The pilot of a spraying multicopter sees through a camera on its nose. This part fixes the camera to the body's thin plastic wall and lets its tilt be set.

Heights count from the wall's outer face, at the centre of the lead hole.

- Wall: two M3 holes, 17 mm to either side of the centre. In the middle sits a rubber grommet, 11.4 mm across its flange, with the leads.
- Camera, 94 g: a mounting boss 56 mm wide, with an M3 thread in each end on the tilt axis, 14 mm high.
- The camera's case, wider than the boss, begins 9 mm beyond that axis.
- Tilt by 10° up and down from square to the wall, then locked.
- A sideways knock of 20 N at the lens, 50 mm ahead of the axis.
- Rain, dust, spray.
- Yearly need: 100.

A channel does the job: its back lies on the wall and its two ears take the camera's boss between them. I cut it from 1.5 mm aluminium sheet and bend it twice. The ears stand 56 mm apart inside, so the M3 screws pull them onto the boss and friction locks the tilt.

The strip is 20 mm wide and the ears are 21 mm high. The case begins at 23 mm, and as it tilts it meets the ears' corners at about 12°, just beyond the 10° asked for.

In the back are two 3.4 mm holes for the wall's screws and a 13 mm hole that clears the grommet's flange, so the leads' seal isn't squeezed.

The knock turns the camera with 20 x 50 = 1,000 N mm, which pulls one ear with 17 N. At the wall's screw the back sees 17 x 12 + 10 x 14 = 344 N mm, or 55 MPa. Anodising protects it from spray.

The part in FreeCAD (millimetres):

```python
"""Camera bracket. A channel; its back lies on the shell, and the camera tilts between its ears."""

import FreeCAD as App
import Part
from FreeCAD import Vector

CLEAR = {3: 3.4, 4: 4.5, 5: 5.5}  # clearance holes
CAMERA_HOLE = 9
BRACKET_T = 1.5
BRACKET_BEND = 1.5
CAMERA_BOSS, CAMERA_PIVOT, CAMERA_SCREW = 56, 14, 17


def drill(shape, at, way, d, depth):
    return shape.cut(Part.makeCylinder(d / 2, depth, Vector(*at), Vector(*way)))


def bend(shape, z, radius):
    edges = [e for e in shape.Edges if abs(e.CenterOfMass.z - z) < 1e-4 and abs(e.CenterOfMass.x) > 1]
    return shape.makeFillet(radius, edges)


CAMERA_HOLES = ((-CAMERA_SCREW, CLEAR[3]), (0, CAMERA_HOLE), (CAMERA_SCREW, CLEAR[3]))
CAMERA_EAR, CAMERA_STRIP, CAMERA_EYE = CAMERA_PIVOT + 7, 20, CAMERA_HOLE + 4  # the eye clears the grommet

half, t = CAMERA_BOSS / 2 + BRACKET_T, BRACKET_T
side = [(-half, 0), (half, 0), (half, CAMERA_EAR), (half - t, CAMERA_EAR), (half - t, t), (t - half, t), (t - half, CAMERA_EAR), (-half, CAMERA_EAR)]
points = [Vector(x, -CAMERA_STRIP / 2, z) for x, z in side]
part = Part.Face(Part.makePolygon(points + points[:1])).extrude(Vector(0, CAMERA_STRIP, 0))
part = bend(part, t, BRACKET_BEND)
part = bend(part, 0, BRACKET_BEND + t)
part = drill(part, (-half, 0, CAMERA_PIVOT), (1, 0, 0), CLEAR[3], 2 * half)
for x, d in [*CAMERA_HOLES, (0, CAMERA_EYE)]:
    part = drill(part, (x, 0, 0), (0, 0, 1), d, t)

result = part
Part.show(result)
```
